- Fixed body and ring gear of a planetary servo reducer. Datum: front face, z = 0.
- Machine frame: 110 H7 bore, mounting face at z = 21, eight M5 screws on a 135 mm circle, the first at 0°.
- Output bearing: outer ring 100 × 13 mm, rear face at z = 26. A nut, M102 × 1 with 6.5 mm of thread from z = 0, presses it back with 20 kN. The nut's nose carries an O-ring, which seals in the bearing's bore at z = 11.
- Planets between z = 39 and 108.2: 36 teeth, module 1, 20°, on a 30 mm orbit round a 24-tooth sun. Up to 1,730 N per mesh.
- Rear cover at z = 113: spigot 99.96 mm, 4 mm long, with an O-ring at z = 111; eight M5 screws on a 109 mm circle from 22.5°; a 4 mm dowel on it at 0°.
- Peak torque reaction 415 N m.
- Grease inside, dust and splashes outside.
- Internal teeth must be cut right through; flanks cannot be finished after hardening.
- 600 a year, at most 160 mm across.

The ring needs 24 + 2 × 36 = 96 teeth. Cutting them straight into the body avoids a joint that would have to carry 415 N m. That calls for steel: 42CrMo4, turned from tempered hollow bar, with the teeth broached and then nitrided, the threads and seats being masked. Nitriding needs no quench, so the ring keeps its shape. Induction hardening would harden module 1 teeth right through and warp flanks that cannot be finished afterwards.

The broach decides the bores. The teeth's root circle is 98.5 mm, inside the 100 mm bearing seat, the 100 mm register for the cover and the M102 thread, so the tool cuts only the ring. The ring's tips lie on 94.5 mm to clear the planets' root fillets. Its front end, at z = 26, is the bearing's stop.

The 120 mm barrel leaves 10.75 mm of wall over the tooth roots and stays inside the frame's screw circle. The mounting flange is 145 mm across and 14 mm thick. A 10 degree cone, 6 mm long, leads the pilot into the frame. Relief grooves end the thread and the bearing seat, so nut and ring reach their stops.

The model, in FreeCAD:

```python
"""Housing. z = 0 is the pilot's face."""

import math
import FreeCAD as App
import Part
from FreeCAD import Vector

BREAK = 0.3  # broken edges
LEAD = 0.5  # lead-in of seats and spigots
PILOT_PLAY = 0.02  # off the pilot's diameter, within h7
RELIEF_W, RELIEF_DEPTH = 1.5, 0.3  # grinding and thread relief at shoulders
SEAL_LEAD = 1
SEAL_LEAD_ANGLE = 20
PITCH = {4: 0.7, 5: 0.8, 6: 1.0}  # metric coarse threads
CLEARANCE = {4: 4.5, 5: 5.5, 6: 6.6}
DRILL_POINT = 140
HOUSING_AT = 6  # names that end in _AT count from the output face, 6 mm in front of z = 0
PILOT_D, PILOT_L = 110, 21  # h7, enters the machine frame
CONE_L, CONE_ANGLE = 6, 10
MOUNT_D, MOUNT_T = 145, 14
BARREL_D, BARREL_L = 120, 78
HOUSING_L = PILOT_L + MOUNT_T + BARREL_L
PILOT_FIT_D = PILOT_D - PILOT_PLAY
CONE_D = PILOT_FIT_D - 2 * CONE_L * math.tan(math.radians(CONE_ANGLE))
MOUNT_CIRCLE, MOUNT_HOLES, MOUNT_SCREW = 135, 8, 5  # the frame size's flange pattern
MOUNT_MOUTH_D, MOUNT_MOUTH_ANGLE = 6.3, 118  # both mouths are broken with a drill's point, which reaches down beside the barrel
REGISTER_D, REGISTER_L = 100, 4.5  # H7, takes the cover's spigot
COVER_CIRCLE = 109
COVER_SCREWS = 8
COVER_SCREW = 5
COVER_THREAD_L = 9
DOWEL_SEAT = 6
DOWEL_TIGHT = 3.98
OUTPUT_BEARING_OUTER, OUTPUT_BEARING_WIDTH = 100, 13  # of the preloaded class; 19.4 kN dynamic, 27.7 kN and 1166 N m static
BEARING_AT = 19
RING_AT = BEARING_AT + OUTPUT_BEARING_WIDTH
NUT_D = 102
NUT_ROOM_L = 8.5  # the housing's thread with its relief
MODULE, PRESSURE_ANGLE = 1, 20
SUN_TEETH, PLANET_TEETH = 24, 36  # hobbed and case-hardened, with their flanks not ground
RING_TEETH = SUN_TEETH + 2 * PLANET_TEETH
THINNING = 0.035  # on the teeth of suns and ring; the planets' teeth take the rest of each stage's backlash
RING_BORE = 94.5  # the ring's tips, cut back to clear the planets' root fillets


def drilled(screw, thread_l):
    """Depth of the tap drill under a blind thread."""
    return thread_l + 3 * PITCH[screw]


def point_length(drill, angle=DRILL_POINT):
    return drill / 2 / math.tan(math.radians(angle / 2))


def taper(length, angle):
    """What a cone of that half angle gains in diameter."""
    return 2 * length * math.tan(math.radians(angle))


def seal_mouth(outer, z, way):
    """The corners of a seal bore's lead-in, from the face at z inward."""
    return [(outer + taper(SEAL_LEAD, SEAL_LEAD_ANGLE), z), (outer, z + way * SEAL_LEAD)]


def polar(radius, angle):
    return radius * math.cos(math.radians(angle)), radius * math.sin(math.radians(angle))


def circle_of(diameter, count, between=False, start=0):
    """Evenly spaced points, the first at the angle start from +x or half a step on."""
    return [polar(diameter / 2, start + (k + between / 2) * 360 / count) for k in range(count)]


MOUNT_POINTS = circle_of(MOUNT_CIRCLE, MOUNT_HOLES)
COVER_POINTS = circle_of(COVER_CIRCLE, COVER_SCREWS, between=True)
COVER_DOWEL_POINT = polar(COVER_CIRCLE / 2, 0)
RING_R = MODULE * RING_TEETH / 2
# count, thickness, low, foot, head, high, phase
RING_GAPS = (RING_TEETH, math.pi * MODULE / 2 + THINNING, RING_R - MODULE, RING_R - MODULE, RING_R + MODULE, RING_R + 1.25 * MODULE, 0.5)


def tooth_points(teeth, k, steps=4):
    """Tooth k, anticlockwise: its rising flank, its crest, its falling flank, and the bottom of the gap after it."""
    count, thickness, low, foot, head, high, phase = teeth
    alpha = math.radians(PRESSURE_ANGLE)
    base, middle = MODULE * count / 2 * math.cos(alpha), (k + phase) * 360 / count

    def half_angle(radius):
        roll = math.acos(base / radius)
        return math.degrees(thickness / (MODULE * count) + math.tan(alpha) - alpha - math.tan(roll) + roll)

    def point(radius, angle):
        return Vector(*polar(radius, angle), 0)

    radii = [foot + (head - foot) * i / steps for i in range(steps + 1)]
    rising = [point(r, middle - half_angle(r)) for r in radii]
    falling = [point(r, middle + half_angle(r)) for r in reversed(radii)]
    return rising, point(high, middle), falling, point(low, middle + 180 / count)


def chamfered(corners):
    """Corners (diameter, z) or (diameter, z, chamfer) of an outline, as points in the XZ plane."""
    plain, points = [Vector(c[0] / 2, 0, c[1]) for c in corners], []
    for k, corner in enumerate(corners):
        if len(corner) > 2:
            for n in (k - 1, k + 1):
                along = plain[n % len(plain)] - plain[k]
                points.append(plain[k] + along * (corner[2] / along.Length))
        else:
            points.append(plain[k])
    return points


def turned(*corners):
    """A turned shape from the corners of its half section."""
    points = chamfered(corners)
    section = Part.Face(Part.makePolygon(points + [points[0]]))
    return section.revolve(Vector(0, 0, 0), Vector(0, 0, 1), 360)


def relief(diameter, end):
    """The corners of a relief groove in a bore that ends at a shoulder, from the shoulder outward."""
    groove_d = diameter + 2 * RELIEF_DEPTH
    return [(groove_d, end), (groove_d, end - RELIEF_W), (diameter, end - RELIEF_W)]


def tooth_outline(teeth):
    edges = []
    for k in range(teeth[0]):
        rising, crest, falling, bottom = tooth_points(teeth, k)
        following = tooth_points(teeth, (k + 1) % teeth[0])[0][0]
        for flank, middle, end in ((rising, crest, falling[0]), (falling, bottom, following)):
            curve = Part.BSplineCurve()
            curve.interpolate(flank)
            edges += [curve.toShape(), Part.Arc(flank[-1], middle, end).toShape()]
    return Part.Face(Part.Wire(edges))


def places(shape, points, z=0):
    """Copies of a shape at points in the plane at z."""
    return [shape.translated(Vector(x, y, z)) for x, y in points]


def blind_hole(diameter, depth, lead=BREAK):
    """A blind hole with a chamfered mouth, to subtract; its floor is a stop."""
    return turned((0, 0), (diameter + 2 * lead, 0), (diameter, -lead), (diameter, -depth), (0, -depth))


def tapped_hole(screw, thread_l):
    """A blind thread at its major diameter over its tap drill, to subtract."""
    core, depth = screw - PITCH[screw], drilled(screw, thread_l)
    return turned((0, 0), (screw + 2 * BREAK, 0), (screw, -BREAK), (screw, -thread_l), (core, -thread_l), (core, -depth), (0, -depth - point_length(core)))


def mount_hole(diameter, start, end):
    """A through hole with both mouths broken, to subtract."""
    mouth = point_length(MOUNT_MOUTH_D - diameter, MOUNT_MOUTH_ANGLE)
    return turned((0, start), (MOUNT_MOUTH_D, start), (diameter, start + mouth), (diameter, end - mouth), (MOUNT_MOUTH_D, end), (0, end))


mount_back, ring_z, ring_end = PILOT_L + MOUNT_T, RING_AT - HOUSING_AT, HOUSING_L - REGISTER_L
housing = turned(
    (NUT_D, 0, LEAD), (CONE_D, 0, BREAK), (PILOT_FIT_D, CONE_L), (PILOT_FIT_D, PILOT_L),
    (MOUNT_D, PILOT_L, BREAK), (MOUNT_D, mount_back, BREAK), (BARREL_D, mount_back), (BARREL_D, HOUSING_L, BREAK),
    (REGISTER_D, HOUSING_L, LEAD), (REGISTER_D, ring_end), (RING_BORE, ring_end, LEAD),
    (RING_BORE, ring_z, BREAK), *relief(OUTPUT_BEARING_OUTER, ring_z),
    *reversed(seal_mouth(OUTPUT_BEARING_OUTER, NUT_ROOM_L, 1)), *relief(NUT_D, NUT_ROOM_L))
# Half a tooth round, so that the seam of the bore falls in a gap
housing = housing.rotated(Vector(0, 0, 0), Vector(0, 0, 1), 180 / RING_TEETH)

holes = places(mount_hole(CLEARANCE[MOUNT_SCREW], PILOT_L, mount_back), MOUNT_POINTS)
holes += places(tapped_hole(COVER_SCREW, COVER_THREAD_L), COVER_POINTS, HOUSING_L)
holes += places(blind_hole(DOWEL_TIGHT, DOWEL_SEAT), [COVER_DOWEL_POINT], HOUSING_L)
housing = housing.cut(holes)
# One ring serves all stages, and the ends of its teeth stop the output bearing
housing = housing.cut(tooth_outline(RING_GAPS).extrude(Vector(0, 0, HOUSING_L)))

result = housing
Part.show(result)
```
